- Lies between a soft pouch battery and the circuit board above it on a small drone, and keeps the board's sharp solder tails off the pouch.
- Datum: centre of the board's underside; x to the right as seen from ahead of the drone, y to the rear, z up. Sizes in mm.
- Board: 30 x 68. Tails stand 0.8 below it, in rows at y -32.1, -16.9, 13.6 and 28.8, each with four from x 3.8 to 11.4 on either side.
- Battery: 15 wide, centred on x 0, from y -33.5 to 24.5. Its top is 3 below the board, but slopes away over the front 7, by 2.5 at its end.
- Four columns, 3.6 across, pass at (±9.8, ±9).
- Leads are soldered at x 9.2 and tied at x 12.8, so the right edge must stay free.
- The battery must lift out without tearing. The pouch may swell a little.
- 20 a year.

The pouch needs something soft that can't cut it and that gives if it swells. Foam sheet, 3 mm thick, fills the gap exactly. The 0.8 mm tails above it sink in and still have 2.2 mm of foam below them.

Only the upper side is adhesive. The cushion stays on the board, and the battery comes away freely.

The outline is 22.2 x 58 mm, set 3.6 mm to the left. Its right edge ends at x 7.5, level with the battery's side. That clears the right columns by 0.5 mm and leaves the soldered and tied leads bare. The left columns pass through two 4.2 mm holes. In front the pad stops at y -29, as the battery's top already slopes away there from any tails further forward. A flat shape like this is laser cut with no tool.

The model, in CadQuery:

```python
"""Carrier cushion. The origin is the centre of its lower face, 3.6 to the left of the brief's datum and 3 below it; z points up, to the adhesive face."""

import cadquery as cq

CORNERS = [(-1, -1), (1, -1), (1, 1), (-1, 1)]  # front left, front right, rear right, rear left, as seen from ahead
COLUMN_X = 9.8
COLUMN_Y = 9
COLUMN_D = 3.6
COLUMNS = [(sx * COLUMN_X, sy * COLUMN_Y) for sx, sy in CORNERS]
CUSHION_T = 3
CARRIER_L = 68
CUSHION, CUSHION_X = (22.2, CARRIER_L - 10), -3.6  # leaves the carrier's right edge bare, where its leads are soldered and tied


result = (
    cq.Workplane("XY")
    .box(*CUSHION, CUSHION_T, centered=(True, True, False))
    .edges("|Z")
    .fillet(0.6)
    .faces(">Z")
    .workplane(origin=(0, 0, 0))
    .pushPoints([(x - CUSHION_X, y) for x, y in COLUMNS if x < 0])
    .hole(COLUMN_D + 0.6)
)
```
